- Dogs on a grinder's table, or the operator, throw this lever; it turns the pilot valve 6° each way and must stay where it is thrown.
- Heights in mm above the pivot axis.
- Valve shaft: 12 mm, at the pivot.
- Stops: two fixed edges at 118, each 20.4 mm to the side of the pivot.
- Striking block: slips over the lever's end in a slot 16.1 mm wide that closes at 146, and is held by an M6 stud at 136. The dogs push at 138.
- Detent: a sprung 8 mm pin with a 120° point, its tip a flat 1 mm across, presses from behind at 28.
- Room: 6 mm in front of the lever's middle plane, 8 mm behind it.
- Worst load: the table's full 1,200 N, if the valve fails to reverse.
- 200 a year, in oil mist and dust.

I mill it from C45 as a flat bar, 8 mm thick, which leaves 2 mm in front and 4 mm behind. The arm is 16 mm wide: at 6° its side reaches 118 x tan 6° + 8 / cos 6° = 20.4 mm and meets the stop. It ends at 145, 1 mm short of the block's slot.

If the table keeps pushing, the arm bends over the stop's edge with a lever of 20 mm: 1,200 N x 20 mm / 341 mm³ = 70 N/mm², which C45 bears easily.

Two conical seats in the back, 6° to each side, take the detent's point. Each is 5.6 mm across and their middles are 5.9 mm apart, so only a narrow ridge lies between them. The pin's 1 mm flat can still stand on that ridge while the lever is within 1.3° of the middle; thrown further, the pin slides off it into one or the other.

The hub is 28 mm in diameter. A 3 mm cross hole pins it to the shaft, so the lever can't slip on the valve. The M6 thread at 136 takes the stud.

The part in build123d (millimetres):

```python
"""Reversing lever. The origin is on the pivot axis, in the lever's middle plane; heights run along y, and z looks to the front."""

import math
from build123d import *

RIGHT = (1, 0, 0)
SIDES = (-1, 1)
HERE = Location()
CUT = Mode.SUBTRACT
STANDING = (Align.CENTER, Align.CENTER, Align.MIN)
TRIP_SWING = 6
TRIP_ARM = 136
TRIP_HALF = 8
TRIP_THICK = 8
DETENT = Pos(0, 28, -TRIP_THICK / 2)
DETENT_CONE = 5.6
DETENT_ANGLE = 120  # of the pin's point and its two seats
DETENT_SLOPE = 1 / math.tan(math.radians(DETENT_ANGLE / 2))


def rod(d, start, way, length, mode=Mode.ADD):
    with Locations(Plane(start, z_dir=way).location):
        Cylinder(d / 2, length, align=STANDING, mode=mode)


def spun(corners, mode=Mode.ADD, at=HERE, r=0):
    """A section of (diameter, z) turned about z."""
    with BuildPart() as feature:
        with BuildSketch(Plane.XZ) as section:
            Polygon(*[(d / 2, z) for d, z in corners], align=None)
            if r:
                fillet([v for v in section.vertices() if v.X > 0], r)
        revolve(axis=Axis.Z)
    add(at * feature.part, mode=mode)


def steps(start, *lengths, mode=Mode.ADD, at=HERE, lead=0):
    """A stepped shaft or bore along z from start: (diameter, up to z), ...; lead chamfers both ends."""
    corners = []
    for d, end in lengths:
        corners += [(d, start), (d, end)]
        start = end
    (d0, z0), (d1, z1) = corners[0], corners[-1]
    if lead:
        corners = [(d0 - 2 * lead, z0), (d0, z0 + lead), *corners[1:-1], (d1, z1 - lead), (d1 - 2 * lead, z1)]
    spun([(0, z0), *corners, (0, z1)], mode, at)


def bore(start, *lengths, at=HERE):
    steps(start, *lengths, mode=CUT, at=at)


with BuildPart() as lever:
    with BuildSketch() as outline:
        Circle(14)
        Rectangle(2 * TRIP_HALF, TRIP_ARM + 9, align=(Align.CENTER, Align.MIN))
        fillet(outline.vertices().filter_by(lambda corner: corner.Y > 1), 6.5)
    extrude(amount=TRIP_THICK / 2, both=True)
    bore(-TRIP_THICK, (12, TRIP_THICK))
    rod(3, (-14, 0, 0), RIGHT, 28, CUT)
    bore(-TRIP_THICK, (6, TRIP_THICK), at=Pos(0, TRIP_ARM, 0))
    for s in SIDES:
        spun([(0, 0), (DETENT_CONE, 0), (0, DETENT_SLOPE * DETENT_CONE / 2)], CUT, Rot(0, 0, s * TRIP_SWING) * DETENT)

result = lever.part
```
